- Job: line the hole of a rubber servo mount, so that a screw can be driven tight without crushing the rubber.
- Rubber: 4.6 mm high, with a 3 mm hole and a flat area 4.8 mm wide at each face. It should end up squeezed by 0.2 mm.
- Screw: 2.2 mm wood screw with a 5.4 mm washer head, into a plywood tray.
- Load at each mount: up to 50 N along the screw and 32 N sideways.
- Setting: outdoors, damp; it must not rust or cut the rubber.
- Numbers: four per servo, 400,000 a year.

Its length does the work. The sleeve is 4.4 mm long beyond its flange, 0.2 mm less than the rubber, so the screw tightens against metal once the rubber is squeezed by that much. It goes into the rubber from below, with its flange on the tray, so that the screw's head meets the tube's end. The other way up, that thin end would sink into the plywood and the rubber would be crushed.

The tube is 2.9 mm outside, to slip into the 3 mm hole, and 2.3 mm inside, to pass the 2.2 mm screw. That leaves a 0.3 mm wall with 2.45 mm² of section. What presses on it is the tightened screw, not the 50 N on the mount: if the screw pulls with 200 N, the wall bears 82 MPa and its rounded end, with a flat 0.2 mm wide, 122 MPa; cold-formed brass yields at around 300 MPa.

A 4.8 mm flange, 0.4 mm thick, covers the rubber's flat area and spreads the load on the plywood. The corner between flange and tube has a 0.25 mm radius, which spares the rubber, and the flange's rim is rounded to 0.3 mm on the tray's side. The mouth there is rounded to 0.55 mm and leaves room for the fibres that the screw lifts.

The rim's other edge and the tube's far end both touch the rubber, and left sharp they could cut it. Their edges are therefore rounded to 0.05 mm: once formed, the eyelets are tumbled until they have this radius and no burrs.

Brass doesn't rust and is ductile enough to be formed cold from wire: extruded into a cup, flanged and pierced. At 400,000 a year that wastes far less metal than turning.

The model, in build123d:

```python
"""Eyelet, drawn with its flange on top; in use the flange lies on the tray. The origin is on the flange's rubber side."""

from build123d import *

LUG_THICK = 2.4
GROMMET_FLANGE = 1.1
GROMMET_HEIGHT = LUG_THICK + 2 * GROMMET_FLANGE
EYELET_D, EYELET_BORE, EYELET_LENGTH, EYELET_FLANGE, EYELET_RIM = 2.9, 2.3, GROMMET_HEIGHT - 0.2, 4.8, 0.4
EYELET_RADII = (0.25, 0.3, 0.55)  # neck, lip and mouth
EYELET_EDGE = 0.05  # tumbled, free of burrs, to spare the rubber

outer, inner, flange = EYELET_D / 2, EYELET_BORE / 2, EYELET_FLANGE / 2
with BuildPart() as eyelet:
    with BuildSketch(Plane.XZ) as wall:
        Polygon((inner, -EYELET_LENGTH), (outer, -EYELET_LENGTH), (outer, 0), (flange, 0), (flange, EYELET_RIM), (inner, EYELET_RIM), align=None)
        for corner, radius in zip(((outer, 0), (flange, EYELET_RIM), (inner, EYELET_RIM)), EYELET_RADII):
            fillet(wall.vertices().sort_by_distance(corner)[0], radius)
        for corner in ((flange, 0), (outer, -EYELET_LENGTH), (inner, -EYELET_LENGTH)):
            fillet(wall.vertices().sort_by_distance(corner)[0], EYELET_EDGE)
    revolve(axis=Axis.Z)

result = eyelet.part
```
